This nut clamps a chuck's top jaw to the sliding jaw beneath it, and keys the two together sideways. Heights are from the pitch line of the serration between them.
- Slot below: opening 25.5 mm wide through 13 mm lips, chamfered 0.8 mm on their inner edges, then 39 mm wide and 11 mm high, with R2 corners. Its full-width part is about 100 mm long and open at the outer end.
- Keyway above: 25.5 mm wide, 8 mm deep.
- Two M20 class 12.9 screws, 43 mm apart, tips 21 mm below the pitch line, each tightened to 75 kN.
- The nut must slide at least 20 mm along the slot to reset the jaw.
- Coolant, and frequent loosening.
- 900 a year.

Two screws put 150 kN into the lips, so I use 42CrMo4, milled to one plain section, tapped, tempered and blackened; the key is ground.

The foot is 35 mm wide, which clears the slot's R2 corners, and 10 mm thick. Along its 75 mm length it bears on the lips at about 250 MPa, allowing for a small chamfer on them, and sees 150,000/(2 × 75 × 10) = 100 MPa in shear. A 75 mm length also leaves about 25 mm of slot for resetting.

The key is 25.45 mm wide, 0.05 mm under both slots, so one piece lines up both jaws. The nut is 30 mm high. With its foot against the lips it reaches 7 mm into the keyway, 1 mm short of the bottom, and the screws get 28 mm of thread, 1.4 diameters.

CAD program (OpenSCAD, mm):

```openscad
// T-nut. z = 0 is the underside of the foot, 23 mm below the serration's pitch line when the foot is against the lips.

$fn = 96;

PLAY = 0.05;  // in ground sliding fits
EDGE = 1;
JAW_M = 20;
JAW_SCREW_SPACING = 43;
KEY_W = 25.5;
TEE_L = 75;
TEE_W = 35;
TEE_FOOT = 10;
TEE_H = 30;

TEE_HOLES = [[-JAW_SCREW_SPACING / 2, 0], [JAW_SCREW_SPACING / 2, 0]];

eps = 0.01;

// box centred in x and y, standing on z = 0
module block(l, w, h) {
    translate([-l / 2, -w / 2, 0]) cube([l, w, h]);
}

// block with its top edges chamfered by c
module chamfered_block(l, w, h, c) {
    hull() {
        block(l, w, h - c);
        block(l - 2 * c, w - 2 * c, h);
    }
}

module nut() {
    difference() {
        union() {
            // foot, chamfered around the bottom
            translate([0, 0, TEE_FOOT])
                mirror([0, 0, 1])
                    chamfered_block(TEE_L, TEE_W, TEE_FOOT, EDGE / 2);
            // key, chamfered around the top
            translate([0, 0, TEE_FOOT / 2])
                chamfered_block(TEE_L, KEY_W - PLAY, TEE_H - TEE_FOOT / 2, EDGE / 2);
        }
        for (p = TEE_HOLES)
            translate([p[0], p[1], -eps])
                cylinder(r = JAW_M / 2, h = TEE_H + 2 * eps);
    }
}

nut();
```
